- Top plate of a palletizing robot's column. The lifting screw hangs from it, with its drive motor beside it.
- Datum: screw axis; x runs backward, y sideways.
- Column: two flat pads, x 12 to 205, y 73 to 163 on both sides. Each has M12 threads at x 44.5 and 172.5 and an 8 mm dowel at x 108.5, all at y ±118.
- Bearing housing: 72 mm spigot, four M6 on an 84 mm circle at 45°.
- Motor below, axis at x 137: 110 mm pilot, four M8 on a 145 mm circle at 45°. It must slide 4 mm to tension a belt.
- Brake posts: M6 at x ±30, y ±72.
- A brake lead passes at (58, 58), an 8 mm air tube at (170, 182).
- Cover: 427 mm wide inside, front wall at x -50.5, rear wall at x 207.5; M6 screws at y ±118 in front and x 0 on both sides.
- Screw pull: 6 kN at peak. 20 a year.

This plate bridges two pads and carries the screw midway between them, 12 mm in front of their edges, so it bends most at the screw bore. In 20 mm 6061-T6, about 58 mm of width remains beside the bore. With 6 kN in the middle of the 146 mm gap the stress is roughly 6000 x 146 / 4 / (58 x 20² / 6) = 57 MPa, far below yield.

The outline, 256.5 x 427 mm, fills the cover, whose four screws enter threads in the plate's edges. Laser cutting gives the outline. Holes are drilled, reamed and tapped in a jig, and the housing's seat and the motor slots are milled.

The motor's pilot opening and its four screw holes are all stretched by 4 mm along x, so the motor slides to tension the belt. The dowel holes are reamed 0.05 mm over, so the plate drops onto its pins and returns to the same place after service. Lead and tube pass through plain 13.5 mm holes, the same size as those for the M12 screws.

The part in OpenSCAD (millimetres):

```openscad
// Head plate. Its origin lies on the underside, 80 mm behind the screw axis: x here is the brief's x less 80.

$fn = 96;
eps = 0.01;

clear_8 = 9;
clear_12 = 13.5;
slide = 0.05;

servo_pilot = 110;
servo_circle = 145;
channel_w = 210; // each channel is a folded web with a rail bar for its front flange
channel_h = 95;
channel_gap = 136;
web_t = 5;
bar_t = 12;
rail_seat_x = -80;
web_x = rail_seat_x + bar_t;
web_y = channel_gap / 2 + web_t;
air_hole_x = 90;
pad_l = channel_w - bar_t - web_t;
pad_w = channel_h - web_t;
pad_x = web_x + pad_l / 2;
pad_y = web_y + pad_w / 2;
pad_screw_xs = pair(64, pad_x);
screw_x = -80;
housing_spots = ring(84, 4, 45);
top_housing_d = 72;
head_t = 20;
head_front = -130.5;
head_back = 126;
head_w = 427;
head_corner_r = 4;
head_screw_y = 118;
head_screw_x = -80;
head_screw_d = 6;
head_screw_depth = 14;
lift_motor_x = 57; // 137 from the screw: a 544-8M belt
belt_take_up = 4;
post_spots = grid(pair(30), pair(72));
brake_lead_spot = [-22, 58];
air_riser_spot = [air_hole_x, 182];

// Spots on a bolt circle.
function ring(d, count, start = 0) =
    [for (k = [0 : count - 1]) let (a = start + 360 * k / count) [d / 2 * cos(a), d / 2 * sin(a)]];

function grid(xs, ys) = [for (x = xs, y = ys) [x, y]];

function pair(half, middle = 0) = [middle - half, middle + half];

module holes(spots, d) {
    for (spot = spots)
        translate(spot) circle(d = d);
}

module slot(length, d) {
    hull()
        for (x = pair((length - d) / 2))
            translate([x, 0]) circle(d = d);
}

module outline() {
    translate([head_front, -head_w / 2])
        offset(r = head_corner_r) offset(delta = -head_corner_r)
            square([head_back - head_front, head_w]);
}

module profile() {
    difference() {
        outline();

        // the slots tension the belt
        translate([lift_motor_x, 0]) {
            slot(servo_pilot + 1 + belt_take_up, servo_pilot + 1, $fn = 192);
            for (spot = ring(servo_circle, 4, 45))
                translate(spot) slot(clear_8 + belt_take_up, clear_8);
        }

        translate([screw_x, 0]) {
            circle(d = top_housing_d, $fn = 192);
            holes(concat(housing_spots, post_spots), 6);
        }

        holes(concat(grid(pad_screw_xs, pair(pad_y)), [brake_lead_spot, air_riser_spot]), clear_12);
        holes(grid([pad_x], pair(pad_y)), 8 + slide); // dowels
    }
}

// Where the head cover's screws enter the head plate.
module head_screw_holes() {
    for (y = pair(head_screw_y))
        translate([head_front - eps, y, head_t / 2])
            rotate([0, 90, 0])
                cylinder(d = head_screw_d, h = head_screw_depth + eps);

    for (side = [-1, 1])
        translate([head_screw_x, side * (head_w / 2 + eps), head_t / 2])
            rotate([side * 90, 0, 0])
                cylinder(d = head_screw_d, h = head_screw_depth + eps);
}

difference() {
    linear_extrude(height = head_t) profile();
    head_screw_holes();
}
```
